- Carries the left rear leg's knee on a transverse beam. One a year.
- Datum: knee axis at the arm's middle; x along the arm, which rises forward at 16°.
- Transverse beam: 90 mm deep, 80 mm high. Its lower rear corner lies 105 mm ahead of the knee and 4 mm above it, measured level and plumb. Inside the arm that corner is cut away, 63 mm forward and 68 mm up, for the motor and wires. The joint must keep sand out.
- Knee drive: a block 102 x 92 x 43 mm that enters from the rear to x −52 to 50. A motor reaches x 118. Outboard it needs an 85 mm opening and a 10 mm keyway; inboard a 42 mm opening and four M6 on 74 mm, from 0°.
- Top: M12 sockets at x 62 and 92, a 5 mm lead hole at x 77, 15 mm inboard.
- Loads at the ground, 354 mm below the knee, 70 mm behind it and 140 mm outboard of the arm's middle: 376 N upward with 430 N in any level direction.

The drive has to slide in from one end and sideways thrust twists the arm, so a closed tube suits both. Stock box section in 6061, 100 x 50 x 3 mm, gives 94 x 44 mm inside, enough for the block.

It is sawn to 232 mm and milled from three sides. The notch for the transverse beam is cut at 16°. The lower wall runs on to x 180, where it meets the beam's underside, so a weld can close the joint all round against sand.

The keyway is open at the rear end, which lets a shaft that stands out of the block pass as it slides in.

The notched root beside the weld is the weak spot. With the full sideways thrust alone, 152 N m of twist, I estimate 109 MPa there, against about 115 MPa allowed. When the thrust points outward, the upward 376 N adds 53 N m, and in proportion that makes about 147 MPa. So the arm as drawn is too weak. It needs a 3 mm plate welded on to each side wall from x 70 forward, the outer one running on over the transverse beam's end, the inner one notched like the wall and welded to the beam. That doubles the walls at the root and brings the stress to about 74 MPa. It has to be load tested.

The model, in CadQuery:

```python
"""Left rear arm."""

import cadquery as cq

AXLE_Z = 133
X_REAR = -720
STEER_Z = AXLE_Z + 195  # underside of the steering housing
KNEE_OFFSET = 70  # knee axis to steering axis
WORM_Z = -26
WORM_ROOM = 42
KNEE_Z = STEER_Z - WORM_Z
KNEE_WAVE_D = 85
KNEE_CAP_PCD = 74
BEAM_H = 100
BEAM_W = 50
BEAM_WALL = 3
BEAM_OVER = 52
KEY_W = 10
LEG_SOCKET_X = (62, 92)
KNEE_LEAD = (77, 15)
REAR_W = 90
REAR_H = 80
REAR_X = -500
REAR_Z = 398
REAR_SLOPE = 16
REAR_ARM_L = 180  # the arm's bottom wall lands on the rear beam, and the seam closes all round
REAR_NOTCH = (REAR_X - REAR_W / 2 - X_REAR - KNEE_OFFSET, REAR_Z - REAR_H / 2 - KNEE_Z)  # where the beam's corner lies from the knee
LEAD_HOLE = 5


def box_tube(width, height, wall, x0, x1):
    return (
        cq.Workplane("YZ", origin=(x0, 0, 0))
        .rect(width, height)
        .rect(width - 2 * wall, height - 2 * wall)
        .extrude(x1 - x0)
    )


def knee_openings(body, x, inward):
    """+y is inboard here; the mirror at the end makes it outboard. The input shaft passes along the slot, which the housing's key then fills."""
    side_plane = cq.Workplane("ZX", origin=(x, 0, 0))
    top_plane = cq.Workplane("XY")
    wave = side_plane.circle(KNEE_WAVE_D / 2).extrude(-BEAM_W)
    slot = cq.Workplane("XY", origin=(x - inward * BEAM_OVER / 2, -BEAM_W / 2, 0)).box(BEAM_OVER, BEAM_W, KEY_W)
    worm = side_plane.circle(WORM_ROOM / 2).extrude(BEAM_W)
    cap_screws = side_plane.polarArray(KNEE_CAP_PCD / 2, 0, 360, 4).circle(6.6 / 2).extrude(BEAM_W)
    sockets = top_plane.pushPoints([(x + inward * u, 0) for u in LEG_SOCKET_X]).circle(12.3 / 2).extrude(BEAM_H)  # M12 panel sockets
    lead = top_plane.pushPoints([(x + inward * KNEE_LEAD[0], KNEE_LEAD[1])]).circle(LEAD_HOLE / 2).extrude(BEAM_H)
    return body.cut(wave).cut(slot).cut(worm).cut(cap_screws).cut(sockets).cut(lead)


# the rear beam lies in this notch
notch = (
    cq.Workplane("XY")
    .box(2 * REAR_W, BEAM_W, 2 * REAR_H, centered=(False, True, False))
    .translate((REAR_NOTCH[0], 0, REAR_NOTCH[1]))
    .rotate((0, 0, 0), (0, 1, 0), REAR_SLOPE)
)

arm = box_tube(BEAM_W, BEAM_H, BEAM_WALL, -BEAM_OVER, REAR_ARM_L).cut(notch)
arm = knee_openings(arm, 0, 1)

result = arm.mirror("XZ")
```
